The lower end of a narrow vacuum valve body needs a closure that also serves as the landing for the gate. It fits between two side walls 286 mm apart and two 4 mm stainless broad walls 40 mm apart, all ending 146 mm below the bore's centre, while the gate's 10 mm thick foot comes down in the middle and must stop at 136 mm below that centre, pressing with an estimated 1.1 kN, or 14 kN if someone forces a jammed drive. A torch can enter the body only by its mouth, 581 mm above the lower end, or by a 270 mm hole in each broad wall, round the bore's centre; the joint must hold 1.3e-9 mbar against the atmosphere and bear baking at 150 °C, and we need 300 a year.

The landing height and the ends of the walls make the strip 10 mm high. From the mouth or the holes, a torch can hardly reach the corners of the joint, 66 mm behind the edge of a hole, so it is welded from outside, and 304 suits the stainless walls.

A full 10 mm edge against the walls would leave a deep, unwelded gap open to the vacuum. The strip therefore has a rim only 4 mm thick, as thick as the broad walls, along its outer side. A 3 mm bevel leaves a 1 mm root for the weld to melt through. Inside the rim, the 278 × 32 mm core stands 4 mm clear of every wall, so the back of the weld lies open.

If 40 mm of each long rim, held by wall and core, carried a forced landing, it would see about 7,000 × 2/(40 × 4²/6) = 131 MPa. The strip is a sawn length of flat bar, with the rim milled down and bevelled.

The part in build123d (millimetres):

```python
"""Bottom strip. Its rim is as thin as the broad walls, so that the weld leaves no crevice.

The origin is the strip's middle, 141 below the bore's centre, with z up.
"""

from build123d import *

BODY_W = 310
BODY_T = 48
WALL, EDGE_T, BOTTOM_T = 4, 12, 10
BEVEL, WELD_ROOM = 3, 4  # the shell's seams are welded right through, and lie open inside
ROOM_W, ROOM_T = BODY_W - 2 * EDGE_T, BODY_T - 2 * WALL
UP = (Align.CENTER, Align.CENTER, Align.MIN)

with BuildPart() as p:
    with Locations((0, 0, -BOTTOM_T / 2)):
        Box(ROOM_W, ROOM_T, WALL, align=UP)
    chamfer(p.edges().group_by(Axis.Z)[0], BEVEL)
    Box(ROOM_W - 2 * WELD_ROOM, ROOM_T - 2 * WELD_ROOM, BOTTOM_T)

result = p.part
```
